This frame holds the drive of a burette's motor head. Datum: the spindle's axis and the underside of the housing's upper ledge.
- Housing: bore 58 mm, ledges inward to 54.6 mm, the lower one 9.7 mm down. Rear bay 35.4 mm wide, 46 deep, corners of 10.5 radius.
- Drive nut's bearing: 21 x 5 mm, top 2.5 mm down. Thrust up 80 N, at stall 278 N.
- Its gear wheel: 41 mm across, 11 to 16 mm down.
- Motor above: 28 mm square, pilot 22 mm, four M2.5 threads on a 23 mm square. Its shaft, 25 mm behind the axis, drives the wheel.
- Bearing cover: three sockets, 5.3 mm wide, 2 deep, floors 19.5 mm down, on 24 mm radius, one in front. A 2.9 mm self-tapping screw comes up through each, 13 mm past its floor.
- Circuit board: 3 mm up, holes above those sockets, for 2.2 mm self-tapping screws that reach 4.9 mm below it.
- Guide rod: 5 mm, upright, 12 mm in front; 7 N sideways.
- 4 to 40 °C; 2,000 a year.

The distance between bearing and motor sets how the gears mesh, so those two seats matter most. I mould the chassis in glass-filled PA6 for stiffness, with stock in the seats, then cut both in one set-up.

It is a 2.5 mm plate with a skirt 9.5 mm deep, which fits between the ledges with 0.2 mm of play. A tail 34.6 mm wide carries the motor, its corners rounded to clear the bay's. The bearing is pressed by 0.04 mm into a cup under the plate, and five ribs tie the cup to the skirt. At stall the bearing's outer ring presses with 278 / 118 = 2.4 MPa. A relief keeps its inner ring free.

Three 6 mm posts hang beside the gear wheel, 0.6 mm clear of its teeth. Their ends are cut to 5.27 mm spigots that centre the cover. Short posts above carry the board. The guide rod is pressed 11.5 mm deep into a tall boss, which keeps it upright.

CAD program (FreeCAD, mm):

```python
"""Chassis. Its top face, z = 0, carries the motor. The bearing's seat, the seat of the motor's pilot and the posts' spigots are cut in one set-up."""

import math

import FreeCAD as App
import Part
from FreeCAD import Vector

PRESS = 0.04
PILOT = 2.3
BOARD_PILOT = 1.8
WALL = 2.5
FLOOR_Z = 39
DECK_Z = 52
STROKE = 90
OVERRUN = 2
PISTON_H = 18
MODULE = 0.5
PINION_Z = 20
WHEEL_Z = 80
MOTOR_Y = MODULE * (PINION_Z + WHEEL_Z) / 2
MOTOR_PILOT = 22
MOTOR_PITCH = 23
BEARING = (12, 21, 5)
WAVE_H = 1
COVER_Z = FLOOR_Z + PISTON_H + STROKE + OVERRUN - DECK_Z
NUT_Z = COVER_Z + WALL + WAVE_H
NUT_H = 19.5
POST_Z = 103
CHASSIS_Z = NUT_Z + NUT_H + WALL
CHASSIS_R, CHASSIS_H, TAIL_W, TAIL_Y, POST_R, POST_D = 28.5, 9.5, 34.6, 42, 24, 6
POST_ANGLES = (30, 150, 270)
POST_END_D = 5.3
POST_IN = 2
POSTS = [(POST_R * math.cos(math.radians(a)), POST_R * math.sin(math.radians(a))) for a in POST_ANGLES]
ROD_Y = -12
ROD_D = 5
ROD_BOSS = 10.5
BOARD_LIFT = 3


def rectangle(width, length, at, z, radius=0.0):
    """A level rectangular wire about a centre, with rounded corners if there is a radius."""
    x, y = width / 2 - radius, length / 2 - radius
    corners = [Vector(at[0] + sx * x, at[1] + sy * y, z) for sx, sy in ((1, 1), (-1, 1), (-1, -1), (1, -1))]
    if not radius:
        return Part.makePolygon(corners + corners[:1])
    arcs = [Part.makeCircle(radius, p, Vector(0, 0, 1), 90 * i, 90 * i + 90) for i, p in enumerate(corners)]
    edges = []
    for arc, following in zip(arcs, arcs[1:] + arcs[:1]):
        edges += [arc, Part.makeLine(arc.Vertexes[-1].Point, following.Vertexes[0].Point)]
    return Part.Wire(edges)


def drafted_block(width, length, at, start, end, draft, radius=0.0):
    """A rectangular block that narrows from start to end."""
    inward = abs(end - start) * math.tan(math.radians(draft))
    first = rectangle(width, length, at, start, radius)
    last = rectangle(width - 2 * inward, length - 2 * inward, at, end, radius - inward if radius else 0)
    return Part.makeLoft([first, last], True, True)


def rod(d, start, end, at=(0, 0), draft=0.0):
    """An upright round; with draft it narrows from start to end."""
    r, height = d / 2, abs(end - start)
    base, axis = Vector(at[0], at[1], start), Vector(0, 0, end - start)
    if not draft:
        return Part.makeCylinder(r, height, base, axis)
    return Part.makeCone(r, r - height * math.tan(math.radians(draft)), height, base, axis)


def drilled(d, depth, top):
    """A blind hole from top down, with the drill's point."""
    down = Vector(0, 0, -1)
    hole = Part.makeCylinder(d / 2, depth, top, down)
    return hole.fuse(Part.makeCone(d / 2, 0, 0.3 * d, top + down * depth, down))


def tube(d, wall, length, base):
    return Part.makeCylinder(d / 2, length, base).cut(Part.makeCylinder(d / 2 - wall, length, base))


def chassis_body(inset):
    top = -WALL if inset else 0
    disc = rod(2 * (CHASSIS_R - inset), -CHASSIS_H, top, draft=0.6)
    tail = drafted_block(TAIL_W - 2 * inset, TAIL_Y - 2 * inset, (0, TAIL_Y / 2), -CHASSIS_H, top, 0.6, 6 - inset)
    return disc.fuse(tail).removeSplitter()


BEARING_SEAT = BEARING[1] - PRESS
PILOT_SEAT = MOTOR_PILOT + 0.03


def bearing_cup(d, floor, mouth):
    r, way = d / 2, 1 if mouth > floor else -1
    axis = Vector(0, 0, way)
    cup = Part.makeCone(13, 12.9, abs(mouth - floor), Vector(0, 0, floor), axis)
    cup = cup.cut(rod(d, floor, mouth))
    return cup.cut(Part.makeCone(r, r + 0.4, 0.6, Vector(0, 0, mouth - way * 0.6), axis))


MOTOR_HOLES = [(x * MOTOR_PITCH / 2, MOTOR_Y + y * MOTOR_PITCH / 2) for x in (-1, 1) for y in (-1, 1)]
ROD_SEAT, ROD_Z = ROD_D - 0.05, -1
POST_END = POST_Z - CHASSIS_Z
SPIGOT_D = POST_END_D - 0.03
SPIGOT_H = POST_IN + 0.5
spigots = True

chassis = chassis_body(0).cut(chassis_body(2))

added = [bearing_cup(BEARING_SEAT, -WALL, -WALL - BEARING[2])]
for angle in (30, 150, 210, 270, 330):
    rib = drafted_block(15, 1.7, (19.8, 0), -WALL, -WALL - BEARING[2], 1)
    added.append(rib.rotated(Vector(0, 0, 0), Vector(0, 0, 1), angle))
added += [rod(POST_D, -1, end, at, 0.6) for at in POSTS for end in (POST_END, BOARD_LIFT)]
added.append(rod(ROD_D + 4, 0, ROD_BOSS, (0, ROD_Y), 0.6))
chassis = chassis.multiFuse(added).removeSplitter()

if spigots:
    chassis = chassis.cut([tube(SPIGOT_D + 2, 1, SPIGOT_H, Vector(x, y, POST_END)) for x, y in POSTS])
for d, end in ((PILOT + 0.25, POST_END), (BOARD_PILOT + 0.1, BOARD_LIFT)):
    chassis = chassis.cut([rod(d, end, -WALL, at, 0.6) for at in POSTS])
chassis = chassis.cut(drilled(ROD_SEAT, ROD_BOSS - ROD_Z, Vector(0, ROD_Y, ROD_BOSS)))
for hole in (rod(13.5, -WALL, 0), rod(17, -WALL, 0.8 - WALL), rod(PILOT_SEAT, -WALL, 0, (0, MOTOR_Y))):
    chassis = chassis.cut(hole)
chassis = chassis.cut([rod(3, -WALL, 0, at) for at in MOTOR_HOLES])

result = chassis.removeSplitter()
Part.show(result)
```
